- Carries the table of a stone saw from its hinge, one spar on each side. The table rises 75 degrees.
- Datum: the hinge axis, with the table flat.
- The table frame's underside is 134.9 mm above the axis. The frame's first bearer is 51 mm in front; its last rail ends 1579 mm behind.
- Two hinge lugs stand under the spar, with feet from 20 mm in front to 130 mm behind, and are 92.4 mm wide over both.
- The hinge bearing's housing has a radius of 48 mm. Its base pad has a corner 95 mm in front and 49 mm below.
- A cross beam for the lifting ram joins the spar's inner side 799 mm behind.
- Largest bending moment: 2.5 kN m at the cross beam.
- Slurry; 80 a year.

Between the hinge housing and the frame there are 87 mm. A box 76.2 mm high fits with 10.7 mm to spare over the housing. I make it 127 mm wide, so both lugs stand fully under it, with 6.35 mm walls. The section modulus is 55,200 mm³, and 2.5 kN m gives 45 MPa.

It is S235, sawn to 1665 mm. It runs from 96 mm in front of the hinge, under the first bearer, to 10 mm short of the last rail's outer face.

The front end is sawn at 45 degrees. A square lower corner would swing at a radius of 113 mm and hit the base pad, whose corner is only 107 mm from the axis. The slope ends where the lugs begin. Both ends stay open, so zinc and water run out without vents.

The part in OpenSCAD (millimetres):

```openscad
// Table spar, lying along x with its front end at -x.
// The origin is the middle of the spar, 736.5 behind the hinge axis and 96.8 above it.

$fn = 96;

IN = 25.4;
T6 = 6.35;
BOX_CORNER = 2;  // outside corner radius of a box section, in walls
MID_Y = 100;
BASE_W = 4 * IN;
BASE_HALF = 790;
SPAR_W = 5 * IN;
SPAR_H = 3 * IN;
SPAR_NOSE = 20;
SPAR_REAR = 930;
HINGE_Y = MID_Y - BASE_HALF + BASE_W / 2;

SPAR_FRONT = HINGE_Y - SPAR_NOSE - SPAR_H;
SPAR_L = SPAR_REAR - SPAR_FRONT;

eps = 1;

module rounded_rectangle(w, h, r) {
    offset(r = r)
        square([w - 2 * r, h - 2 * r], center = true);
}

// A length of box section along x, centred on the origin.
module box_section(w, h, wall, length) {
    rotate([90, 0, 90])
        linear_extrude(height = length, center = true)
            difference() {
                rounded_rectangle(w, h, BOX_CORNER * wall);
                rounded_rectangle(w - 2 * wall, h - 2 * wall, (BOX_CORNER - 1) * wall);
            }
}

// Side profile of a spar: square at the rear, with a sloped front end,
// which dips past the hinge as the table rises.
module undercut_profile(length) {
    polygon([
        [-length / 2 - eps, SPAR_H / 2 + eps],
        [SPAR_H - length / 2 + eps, -SPAR_H / 2 - eps],
        [length / 2, -SPAR_H / 2 - eps],
        [length / 2, SPAR_H / 2 + eps]
    ]);
}

intersection() {
    box_section(SPAR_W, SPAR_H, T6, SPAR_L + 4 * eps);
    rotate([90, 0, 0])
        linear_extrude(height = 2 * SPAR_W, center = true)
            undercut_profile(SPAR_L);
}
```
